The front wheels of a small robot car follow freely and don't steer. When the car turns about its rear axle they are dragged sideways, and its rubber rear tyres can hardly manage that if the front ones grip equally well. So these must slide easily.

Interfaces, in mm outward from the tyre's inner face:
- the hub is 11.6 across up to 6.7, with a ridge 12.6 across from 2.4 to 3.3 that slopes down to the hub at 3.8; the tyre goes on from outside
- the axle is 8.75 above the floor
- the wheel well's wall is at -0.8, and its arch has a radius of 9.55 round the axle; the wheel can rise 0.42

Each tyre carries 0.15 N, indoors, on mats and tables. It should look like a tyre. We need 60,000 a year.

A rubber tyre would fight every turn, so this one is hard: black ABS, injection moulded and glued to the hub.

It is 17.5 mm across, which suits the axle's height and leaves 0.8 mm to the arch, or 0.38 mm with the wheel fully raised. It is 7.1 mm wide, with a 1.6 mm round shoulder outside and 0.8 mm inside, so it looks like a tyre and has no sharp edge to catch when it slides.

The outer part sits on the hub with 0.12 mm on the diameter for glue. A sloping shoulder inside it meets the slope of the hub's ridge and sets the tyre's place. Further in, the tyre is hollow and leaves a tread wall of about 1.5 mm, which saves plastic. The cooling time is set by the outer part, which is 2.8 mm thick.

The tread falls away by 0.05 mm on both sides of its crown. That is the draft, and the parting line lies at the crown.

CAD program (CadQuery, mm):

```python
"""Front tyre. Hard plastic, so that it slides sideways in a turn; glued on against the hub's ridge."""

from math import cos, radians, sin
import cadquery as cq

PLAY = 0.1  # a side; the hollow widens by this much toward its mouth, as draft
TYRE_D = 17.5
TYRE_W = 7.1
TYRE_SHOULDER = 1.6
HUB_D = 11.6
TREAD_WALL = 1.55
RIDGE_H, RIDGE_W, RIDGE_AT = 0.5, 1.4, 2.4  # on the hub; the tyre stops against its slope
GLUE_GAP = 0.12


def polar(origin, length, angle):
    return origin[0] + length * cos(radians(angle)), origin[1] + length * sin(radians(angle))


def tyre(*bore):
    """The tyre's outside round a bore, given from the inner side outward."""
    r, hub, lip = TYRE_D / 2, max(HUB_D / 2, bore[-1][0]), 0.6
    outer, inner = (r - 0.05 - TYRE_SHOULDER, TYRE_W - TYRE_SHOULDER), (r - 0.85, 0.8)
    outline = cq.Workplane("XZ").moveTo(*bore[0])
    for point in bore[1:]:
        outline = outline.lineTo(*point)
    return (
        outline
        .lineTo(hub, TYRE_W - lip)
        .threePointArc(polar((hub + lip, TYRE_W - lip), lip, 135), (hub + lip, TYRE_W))
        .lineTo(outer[0], TYRE_W)
        .threePointArc(polar(outer, TYRE_SHOULDER, 45), (r - 0.05, outer[1]))
        .lineTo(r, RIDGE_AT + 0.4)
        .lineTo(r - 0.05, inner[1])
        .threePointArc(polar(inner, 0.8, -45), (inner[0], 0))
        .close()
        .revolve(360, (0, 0), (0, 1))
    )


seat, hollow, step = (HUB_D + GLUE_GAP) / 2, TYRE_D / 2 - TREAD_WALL, RIDGE_AT + RIDGE_W - RIDGE_H

result = tyre((hollow + PLAY, 0), (hollow, step), (seat + RIDGE_H, step), (seat, RIDGE_AT + RIDGE_W))
```
